A 44 g poise (0.43 N) slides along a notched bar, and a spring must draw it into each notch yet let it be pushed on in either direction. The notches are 90-degree Vs, 1.2 mm deep. The spring is riveted under a flat pad in the poise, 4.5 mm long and 1.4 mm above the bar's top, by a 1.2 mm stud 2.2 mm from the pad's end; the notch's centre is 7 mm beyond that end. The slot around it is 3.7 mm wide, and a wall stands at least 1.7 mm past the notch's centre. It should press with about 0.2 N when seated, less than the poise's weight. It works dry; 10,000 a year.

So light a force over 7 mm calls for very thin strip. Hard 301 stainless, 0.1 mm thick and 3.3 mm wide, gives 3 x 190,000 x 0.000275 / 343 = 0.46 N/mm. Half a millimetre of preload then presses with 0.23 N. A leaf stamped to its seated shape, with a bend of 2 degrees at the pad's end, would not press at all. So it is drawn and stamped free, with 6.1 degrees there, and the free nose stands 0.5 mm lower. If the leaf carries the whole poise, 0.43 x 7 / 0.0055 = 550 MPa. A finger that holds the poise down while pushing bends it further: the nose rises 0.68 mm to the bar's top, 0.46 x (0.5 + 0.68) = 0.54 N, and 0.54 x 7 / 0.0055 = 690 MPa, which hard strip stands. It needs no coating.

The nose is a bend of 1.25 mm outside radius between legs that stand at about 55 degrees when seated. The notch's flanks stand at 45 degrees, so only the round touches them, on both sides at once, and takes up the play. Either flank lifts the nose when the poise is pushed.

The far leg is 2.2 mm long and stays at least 0.4 mm clear of the wall. The 4 mm tail lies flat on the pad, with a 1.3 mm hole for the stud. A hole of the stud's own 1.2 mm would leave no play to drop the leaf over it. It's a simple stamping.

The model, in OpenSCAD:

```openscad
/*
Small pawl, drawn free, as it is stamped. Seated in a notch, its nose is pressed up by 0.5 mm.

x counts from the middle of the poise's length: the pad ends at x = -2, and the notch's centre is at x = 5.
The bar's top is at z = 18.5.
*/

$fn = 96;

BAR_TOP = 18.5;
NOTCH_DEPTH = 1.2;
POISE_L = 21;
PAD_H = 1.4;
PAWL_T = 0.1;  // thickness
PAWL_L = 7;  // free length; seated, it presses with 0.23 N
PAWL_IN = 5.5;  // from the nose to the poise's end beyond it
NOSE_RADIUS = 1.25;
NOSE_LEG = 2.2;
PAWL_W = 3.3;
PAWL_TAIL = 4;
PAWL_SLOPE = 2;  // as seated
NOSE_ANGLE = 55;  // as seated
PAWL_SET = 4.1;  // degrees further down at the pad's end when free, which puts the nose 0.5 mm lower
RIVET_D = 1.2;
RIVET_PLAY = 0.1;  // lets the leaf drop over the cast stud
RIVET_IN = 2.2;

// x of the pawl's nose, of the end of its pad, and of its rivet
nose = POISE_L / 2 - PAWL_IN;
pad = nose - PAWL_L;
rivet = pad - RIVET_IN;

// The corners [x, z] of the seated pawl's middle line, and the radius of its bends
r = NOSE_RADIUS - PAWL_T / 2;
steep = tan(NOSE_ANGLE);
slope = tan(PAWL_SLOPE);
level = BAR_TOP + PAD_H - PAWL_T / 2;
apex = BAR_TOP - NOTCH_DEPTH + NOSE_RADIUS * sqrt(2) - r / cos(NOSE_ANGLE);
run = (level - (nose - pad) * slope - apex) / (steep - slope);
tip = [nose + NOSE_LEG * cos(NOSE_ANGLE), apex + NOSE_LEG * sin(NOSE_ANGLE)];
seated = [[pad - PAWL_TAIL, level], [pad, level], [nose - run, apex + run * steep], [nose, apex], tip];

// A seated point, turned down about the pad's end to where it stands free.
function freed(point, pivot) =
    let (d = point - pivot, a = PAWL_SET)
    pivot + [d.x * cos(a) + d.y * sin(a), d.y * cos(a) - d.x * sin(a)];

// The point at a distance to the left of a line with this heading.
function beside(point, heading, distance) =
    point + distance * [-sin(heading), cos(heading)];

headings = [0, -PAWL_SLOPE - PAWL_SET, -NOSE_ANGLE - PAWL_SET, NOSE_ANGLE - PAWL_SET];

// One side of the strip: its start, its bends as arcs, and its end.
function pawl_side(corners, r, offset) = [
    beside(corners[0], headings[0], offset),
    for (i = [1 : len(corners) - 2])
        let (
            a = headings[i - 1],
            b = headings[i],
            turn = b > a ? 1 : -1,
            centre = beside(corners[i], (a + b) / 2, turn * r / cos((b - a) / 2)),
            steps = ceil(abs(b - a) * $fn / 360)
        )
        for (k = [0 : steps])
            beside(centre, a + (b - a) * k / steps, offset - turn * r),
    beside(corners[len(corners) - 1], headings[len(headings) - 1], offset)
];

corners = [for (i = [0 : len(seated) - 1]) i < 2 ? seated[i] : freed(seated[i], seated[1])];

module profile() {
    upper = pawl_side(corners, r, PAWL_T / 2);
    lower = pawl_side(corners, r, -PAWL_T / 2);
    polygon(concat(upper, [for (i = [len(lower) - 1 : -1 : 0]) lower[i]]));
}

module rivet_hole() {
    translate([rivet, 0, level])
        cylinder(d = RIVET_D + RIVET_PLAY, h = 1, center = true);
}

module pawl() {
    difference() {
        rotate([90, 0, 0])
            linear_extrude(height = PAWL_W, center = true)
                profile();
        rivet_hole();
    }
}

pawl();
```
